This part is the floor of a motor's terminal box (220 V), on a flat aluminium housing at about 73 °C. Wood dust must stay out. Positions are from the box's centre, in mm.

- Lid: flange 71 square; opening 57.1 square, its corners hollowed to R14.7 about (±33.5, ±33.5) and blended into the sides at R2.3. The floor centres it. Four M4 screws at (±30, ±30) pass through lid and floor into the housing.
- Sponge gaskets, 2 thick, above and below, must close to 1.4. Pads on the lid limit the upper one.
- Terminal board, 40 x 25: M4 screws into the housing at (±7, -2).
- Leads enter at (8.5, 20.5) through a grommet in the housing; hold down its flange, 16 across and 1.4 thick.
- Earth post on the housing at (-5, -21.5), 8.1 across corners.
- Two leads are tied down with 2.5 wide ties: at (-9, 15), running along x, and at (23.3, -2), along y.

We need 2,000 a year.

Live terminals sit on this floor, so it is moulded in a flame-retardant glass-filled nylon, which also stands the 73 °C. The plate is 71 mm square and 2.8 mm thick.

Pads 1.4 mm high stand under the four corner screws and the two board screws. The screws clamp solid plastic, and the lower gasket stops at (2 - 1.4) / 2 = 30% squeeze however hard they are tightened. Round the 12 mm lead hole, the floor holds the grommet's flange down by a 2 mm rim.

A lip 3 mm high follows the lid's opening with 0.3 mm of play. It passes the upper gasket and enters the lid by 1.6 mm, so it centres both. The earth post stands in a 10 mm hole, because it must touch the housing.

Each tied lead rests on a small bridge, with the tie passing beneath. The openings under the bridges are cored up through the floor, so the mould needs no slides. The lower gasket closes them against dust.

The part in FreeCAD (millimetres):

```python
"""Box base."""

import math

import FreeCAD as App
import Part
from FreeCAD import Vector

CLEAR = {4: 4.5, 5: 5.5}
WALL = 2.2  # of the lid
BOX_X = -8.5
BOX_W = 71
BOX_CORNER = 6
BOX_SCREWS = 60
GASKET_GAP = 1.4
BASE_T = 2.8
CORNER_PAD_R = 9.5
BOARD_PAD_R = 4.5
BASE_LIP_H, BASE_LIP_T, BASE_LIP_PLAY = 3, 1.6, 0.3
LID_W = 61.5
LID_BLEND = 4.5
SCALLOP_AT, SCALLOP_R = 33.5, 12.5
LEAD_AT = (-BOX_X, 20.5)
LEAD_HOLE = 12
EARTH_AT = (-5, -21.5)
EARTH_WINDOW = 10
BOARD_Y = -2
STUD_PITCH = 14
BRIDGE_L, BRIDGE_W, BRIDGE_H, BRIDGE_T, BRIDGE_DRAFT = 7, 2.4, 3, 1.5, 3  # for heat-stabilised cable ties 2.5 wide
BRIDGES = {"U1": ((-9, 15), 180), "V1": ((23.3, BOARD_Y), 270)}  # place and heading of the two long leads there


def corners(x, y):
    return [(x, y), (-x, y), (-x, -y), (x, -y)]


LID_SCREWS = corners(BOX_SCREWS / 2, BOX_SCREWS / 2)
BOARD_SCREWS = [(side * STUD_PITCH / 2, BOARD_Y) for side in (-1, 1)]
BRIDGE_PLACES = [
    App.Placement(Vector(x, y, 0), App.Rotation(Vector(0, 0, 1), heading))
    for (x, y), heading in BRIDGES.values()
]


def lid_outline(inset=0.0):
    """The lid's wall: a square, scalloped round the four screws."""
    half = LID_W / 2 - inset
    scallop_r = SCALLOP_R + inset
    blend = max(LID_BLEND - inset, 1)

    # one blend, tangent to the side at +x and to the scallop
    scallop = Vector(SCALLOP_AT, SCALLOP_AT, 0)
    x = half - blend
    y = SCALLOP_AT - math.sqrt((scallop_r + blend) ** 2 - (SCALLOP_AT - x) ** 2)
    centre = Vector(x, y, 0)
    to_scallop = (scallop - centre).normalize()
    start = Vector(half, y, 0)
    middle = centre + (Vector(1, 0, 0) + to_scallop).normalize() * blend
    end = centre + to_scallop * blend
    dip = scallop - Vector(1, 1, 0).normalize() * scallop_r

    # one corner, and the start of the next
    points = [start, middle, end, dip]
    points += [Vector(p.y, p.x, 0) for p in (end, middle, start)]
    points.append(Vector(-start.y, start.x, 0))

    edges = []
    for quarter in range(4):
        turn = App.Rotation(Vector(0, 0, 1), 90 * quarter)
        p = [turn.multVec(point) for point in points]
        edges += [
            Part.Arc(p[0], p[1], p[2]).toShape(),
            Part.Arc(p[2], p[3], p[4]).toShape(),
            Part.Arc(p[4], p[5], p[6]).toShape(),
            Part.LineSegment(p[6], p[7]).toShape(),
        ]
    return Part.Face(Part.Wire(edges))


def box_flange(z, height):
    flange = Part.makeBox(BOX_W, BOX_W, height, Vector(-BOX_W / 2, -BOX_W / 2, z))
    uprights = [e for e in flange.Edges if e.BoundBox.ZLength > height / 2]
    flange = flange.makeFillet(BOX_CORNER, uprights)
    for x, y in LID_SCREWS:
        flange = flange.cut(Part.makeCylinder(CLEAR[4] / 2, height + 2, Vector(x, y, z - 1)))
    return flange


def box_floor(z, height):
    floor = box_flange(z, height)  # holes for leads, earth post and board
    for places, d in (([LEAD_AT], LEAD_HOLE), ([EARTH_AT], EARTH_WINDOW), (BOARD_SCREWS, CLEAR[4])):
        for x, y in places:
            floor = floor.cut(Part.makeCylinder(d / 2, height + 2, Vector(x, y, z - 1)))
    return floor


def pad_circles(z, height):
    pads = [
        Part.makeCylinder(CORNER_PAD_R, height, Vector(x, y, z))
        for x, y in corners(SCALLOP_AT, SCALLOP_AT)
    ]
    pads += [Part.makeCylinder(BOARD_PAD_R, height, Vector(x, y, z)) for x, y in BOARD_SCREWS]
    return Part.makeCompound(pads)


def drafted_block(length, width, height, z):
    """A block centred on the z axis, its four sides leaning in by the draft."""
    x, y = length / 2, width / 2
    lean = height * math.tan(math.radians(BRIDGE_DRAFT))
    block = Part.makeWedge(-x, 0, -y, -y + lean, -x + lean, x, height, y, y - lean, x - lean)
    return block.rotated(Vector(0, 0, 0), Vector(1, 0, 0), 90).translated(Vector(0, 0, z))


def tie_windows():
    """The openings under the tie bridges, cored through the floor."""
    window = drafted_block(
        BRIDGE_L - 2 * BRIDGE_T, BRIDGE_W + BRIDGE_T, BASE_T + BRIDGE_H - BRIDGE_T, 0
    )
    return [window.transformed(place.toMatrix()) for place in BRIDGE_PLACES]


base = box_floor(0, BASE_T)
pads = box_floor(-GASKET_GAP, GASKET_GAP).common(pad_circles(-GASKET_GAP, GASKET_GAP))
base = base.fuse(pads).removeSplitter()

# the lip that centres gasket and lid
lip = lid_outline(WALL + BASE_LIP_PLAY).extrude(Vector(0, 0, BASE_LIP_H))
lip = lip.cut(lid_outline(WALL + BASE_LIP_PLAY + BASE_LIP_T).extrude(Vector(0, 0, BASE_LIP_H)))
base = base.fuse(lip.translated(Vector(0, 0, BASE_T)))

# tie bridges
bridge = drafted_block(BRIDGE_L, BRIDGE_W, BRIDGE_H, BASE_T)
for place in BRIDGE_PLACES:
    base = base.fuse(bridge.transformed(place.toMatrix()))
for window in tie_windows():
    base = base.cut(window)

result = base.removeSplitter()
Part.show(result)
```
